A hinged feeler tells a descending head that it has nearly reached a box. An inductive switch watches for a target on the feeler, and that target is your part.

Positions are (x, z) from the hinge's axis, with the feeler's blade level and pointing to -x. The blade is 2 mm stainless sheet with its upper face at z -9. The hinge's hub is 18 mm across. At rest the blade hangs 35° below level, and it can rise 36° in all.

The switch is fixed to the head. Its eye is at (-22, 25) on the head's level axes and looks along the hinge. It sees any metal up to 4 mm away; keep a 2 mm gap. It must see nothing at rest, answer after 12° of rise, and stay on to the end.

No load, but it moves at every box. 60 a year.

The edge that reaches the eye first does the measuring. The eye lies 131.4° round from +x. With the blade level, 23° of rise have passed since the switch should have answered, so the edge is drawn at 131.4 - 23 = 108.4°.

That edge is radial, from 13 to 41 mm. It therefore arrives square to the eye, whose centre is 33 mm from the hinge, and the switching angle depends little on the eye's distance from the hinge. The vane's inner edge stays 1.5 mm clear of the hub.

Behind the edge the vane spreads back to x -40, so it still covers the eye's centre when the blade is fully up. It passes beside the switch and never meets it, so the blade is free to go on.

It is flat 304, 3 mm thick, laser-cut, and welded to the stainless blade along a 27 mm foot.

CAD program (CadQuery, mm):

```python
"""Feeler vane. Passes beside the switch, so that the blade is free to go on after it has answered.
Drawn lying flat, from the hinge's axis: the brief's z is y here, and the thickness, along the hinge, is z."""

import cadquery as cq
from math import atan2, cos, degrees, radians, sin

FEELER_X = 1325
FEELER_PIVOT = (1357, 6)
FEELER_ANGLE = 35
FEELER_TRIP = 12


def polar(r, angle):
    return r * cos(radians(angle)), r * sin(radians(angle))


FEELER_KNEE = (10, -10)  # where the blade turns up into a ski, from its pivot
FEELER_SWITCH = (FEELER_X + 10, 26)
SWITCH_EYE = 5

edge = degrees(atan2(FEELER_SWITCH[1] + SWITCH_EYE - FEELER_PIVOT[1], FEELER_SWITCH[0] - FEELER_PIVOT[0])) + FEELER_TRIP - FEELER_ANGLE
foot = FEELER_KNEE[1] + 1

result = (
    cq.Workplane("XY")
    .polyline([(-40, foot), (-13, foot), (-13, 0), polar(13, edge), polar(41, edge), (-40, 22)])
    .close()
    .extrude(3)
    .edges("|Z and >Y")
    .fillet(2)
    .edges("|Z and <X")
    .edges(">Y")
    .fillet(8)
)
```
